Where the right column of a tray rack comes out of the round cover below it, a short piece must finish the joint and support the lowest tray as it is fitted.

Datum: the rack's axis, and the cover's top face.

- Column: 122 mm wide, leaning 4° back, its middle 25 mm forward at the datum. Inner face 221 mm from the axis, outer face on a 253.5 mm radius.
- Cover: its opening is 125 mm wide, starts 220.5 mm from the axis with 3 mm corner radii, and runs out through the rim. A foam seal under it, from 2.5 to 6.5 mm down, presses on the column. A light ring's top is 10.8 mm down.
- Next sleeve: starts 16.8 mm up with the same outline and a 2 mm wall; it must be located.
- Tray frame: underside 8.5 mm up, edge 220 mm out (218 mm from 30 to 74 mm forward of the axis, where ramps cut it back), 50 N at most.
- Inside: a 60 x 20 mm tube with its inner face 224 mm out, and cables.
- Must slide down over the tube. Spills. 120 a year.

The foam needs a full wall to press on, so the boot reaches 10.5 mm below the cover's top, past the seal. Above the cover its front and rear ends flare out to 132 mm and hide the gap there, 3.5 mm past the opening on each side. The 0.5 mm gap along the inner face has no flare; the ledge overhangs most of it.

Sharp inner corners would have no room in the opening's 3 mm radii: at the cover's underside the front one would overlap by 0.01 mm. Both are therefore rounded to 1 mm below the flare, which leaves about 0.35 mm.

A flare outside, lips inside and a ledge on one face would need a mould with slides. At 120 a year it is printed in PA12 powder and painted, with a 2 mm wall.

The ledge is 112 mm wide and stands 3 mm out from the inner face. That crosses the 1 mm gap and laps 2 mm under the tray's frame, along about 65 mm of its width; the frame's ramps take the rest. It is as high as the cover allows, 7.5 mm.

Lips at the front and rear ends reach 5 mm up, 4.7 mm of it inside the next sleeve, with 0.5 mm of play. They leave the middle open for tube and cables. A low rib inside stops 0.25 mm short of the tube and steadies the boot on it.

The part in build123d (millimetres):

```python
"""Right boot. X is forward, Y left, Z up; Z is the rack's axis, and the cover's top face lies at z = 283.5."""

import functools
import math
from build123d import *

SEAM = 0.3
RACK_R = 253.5
RING_TOP = 273
RING_COVER_TOP = 283.5
COLUMN_W, COLUMN_Y, COLUMN_LEAN, COLUMN_X = 122, 221, 4, 25  # COLUMN_X: the middle, on the ring cover
COLUMN_SEAMS, COLUMN_FLARE = (300, 656, 967), 7
COLUMN_WALL, LIP_H, LIP_T, LIP_PLAY = 2, 5, 1.4, 0.5
COLUMN_RIB = (12, 0.75)  # the sleeves bear on the core with it
BOOT_CORNER = 1  # below the flare, to clear the round corners of the ring cover's opening
BRACKET_WASHER = (5.3, 15)  # the brackets clamp on these, through the sleeves' walls
TRAY_H = 28
TRAY_Z, TRAY_PITCH, TRAYS = 290, 229, 3
LAMP_PINS = (12, 8, 8)
LAMP_CONTACT_Z = 17
TRAY_FRAME_Z = 2
BRACKET_SCREWS = 46
BRACKET_SCREW_H = 10
BRACKET_NOTCH_X = 46
LEDGE = (112, 3, 24)  # under each tray, on the column's inner face
CAP_Z = 980
CAP_TOP = 1030
LOW = (Align.CENTER, Align.CENTER, Align.MIN)
HIGH = (Align.CENTER, Align.CENTER, Align.MAX)
X = Vector(1, 0, 0)
Y = Vector(0, 1, 0)
SIDES = (1, -1)  # left, right


def tan(degrees):
    return math.tan(math.radians(degrees))


def column_x(z):
    """The middle of a column at height z."""
    return COLUMN_X - (z - RING_COVER_TOP) * tan(COLUMN_LEAN)


TRAY_LEVELS = [TRAY_Z + k * TRAY_PITCH for k in range(TRAYS)]
BRACKET_SCREW_Z = [z + TRAY_H + BRACKET_SCREW_H for z in TRAY_LEVELS]
BRACKET_X = [column_x(z) for z in BRACKET_SCREW_Z]


def holes(places, d, on=Plane.XY, depth=None):
    """Holes of one size on a plane: through, or so deep below it."""
    with Locations(on), Locations(*places):
        if depth:
            Cylinder(d / 2, depth, align=HIGH, mode=Mode.SUBTRACT)
        else:
            Hole(d / 2)


def slab(low, high):
    """A box between two corners."""
    return Solid.make_box(*(Vector(high) - Vector(low)), Plane(low))


def column_body(inset, z0, z1):
    """The left column between two heights, or what lies so far inside it."""
    half = COLUMN_W / 2 - inset
    with BuildPart() as body:
        with BuildSketch(Plane.XZ.offset(-COLUMN_Y - inset)):
            Polygon((column_x(z0) - half, z0), (column_x(z0) + half, z0), (column_x(z1) + half, z1), (column_x(z1) - half, z1), align=None)
        extrude(amount=40, dir=Y)
        Cylinder(RACK_R - inset, 2 * CAP_TOP, align=LOW, mode=Mode.INTERSECT)
    return body.part


def column_flare(z, way):
    """Where the column runs out into the ring cover (way 1) or the cap (-1)."""
    with BuildPart() as flare:
        with BuildSketch(Plane.XZ.offset(-COLUMN_Y)):
            with Locations((column_x(z), z + way * COLUMN_FLARE / 2)):
                Rectangle(COLUMN_W + 2 * COLUMN_FLARE - 4, COLUMN_FLARE)
            rise = z + way * (COLUMN_FLARE + 0.6)
            with Locations(*[(column_x(rise) + end * (COLUMN_W / 2 + COLUMN_FLARE - 0.1), rise) for end in SIDES]):
                Circle(COLUMN_FLARE, mode=Mode.SUBTRACT)
        extrude(amount=40, dir=Y)
        Cylinder(RACK_R, 2 * CAP_TOP, align=LOW, mode=Mode.INTERSECT)
    return flare.part


COLUMN_FACE = Plane((0, COLUMN_Y, 0), x_dir=X, z_dir=-Y)  # the left column's inner face: x, z
COLUMN_ENDS = (RING_TOP, *COLUMN_SEAMS, CAP_Z)
LAMP_CONTACTS = [(x + BRACKET_NOTCH_X, z + LAMP_CONTACT_Z) for x, z in zip(BRACKET_X, TRAY_LEVELS)]


@functools.cache
def column_cover(part, side):
    """One of the four sleeves of a column, counted from below: boot, lower, upper, collar."""
    z0, z1 = COLUMN_ENDS[part] + SEAM * (part > 0), COLUMN_ENDS[part + 1]
    with BuildPart() as cover:
        foot = RING_COVER_TOP + SEAM if part == 0 else z0
        if part == 0:  # the boot's inner corners are round up to the flare
            add(column_body(0, z0, foot))
            fillet(cover.edges().group_by(Axis.Y)[0].filter_by(Axis.X, reverse=True), BOOT_CORNER)
        add(column_body(0, foot, z1))
        if part in (0, 3):
            add(column_flare(RING_COVER_TOP + SEAM, 1) if part == 0 else column_flare(CAP_Z, -1))
        add(column_body(COLUMN_WALL, z0 - 1, z1 + 1), mode=Mode.SUBTRACT)
        with BuildSketch(COLUMN_FACE.offset(-COLUMN_WALL)):
            Polygon(*[(column_x(z) + end * COLUMN_RIB[0] / 2, z) for z, end in ((z0, -1), (z0, 1), (z1, 1), (z1, -1))], align=None)
        extrude(amount=COLUMN_RIB[1], dir=Y)
        if part < 3:  # lips that locate the next sleeve
            lips = (column_body(COLUMN_WALL - 0.5, z1 - LIP_H, z1) + column_body(COLUMN_WALL + LIP_PLAY, z1 - 1, z1 + LIP_H)) - column_body(COLUMN_WALL + LIP_PLAY + LIP_T, z1 - 2 * LIP_H, z1 + 2 * LIP_H)
            add(lips - slab((column_x(z1) - COLUMN_W / 2 + 8, 0, z0), (column_x(z1) + COLUMN_W / 2 - 8, RACK_R, CAP_TOP)))
        for tray_z, screw_z, x, contact in zip(TRAY_LEVELS, BRACKET_SCREW_Z, BRACKET_X, LAMP_CONTACTS):
            top = tray_z + TRAY_FRAME_Z
            if z0 < top < z1:
                height = min(LEDGE[2], top - RING_COVER_TOP - 1)
                with BuildSketch(COLUMN_FACE) as ledge:
                    with Locations((column_x(top), top - height / 2)):
                        Rectangle(LEDGE[0], height)
                    fillet(ledge.vertices().group_by(Axis.Y)[0], min(10, height - 1))
                extrude(amount=LEDGE[1])
            holes([(x + end * BRACKET_SCREWS / 2, screw_z) for end in SIDES], BRACKET_WASHER[1] + 1, COLUMN_FACE, COLUMN_WALL + 0.1)
            with Locations(COLUMN_FACE), Locations(contact):
                Box(LAMP_PINS[0] + 0.2, LAMP_PINS[1] + 0.2, COLUMN_WALL + 0.1, align=HIGH, mode=Mode.SUBTRACT)
        if side < 0:
            mirror(about=Plane.XZ, mode=Mode.REPLACE)
    return cover.part


result = column_cover(0, -1)
```
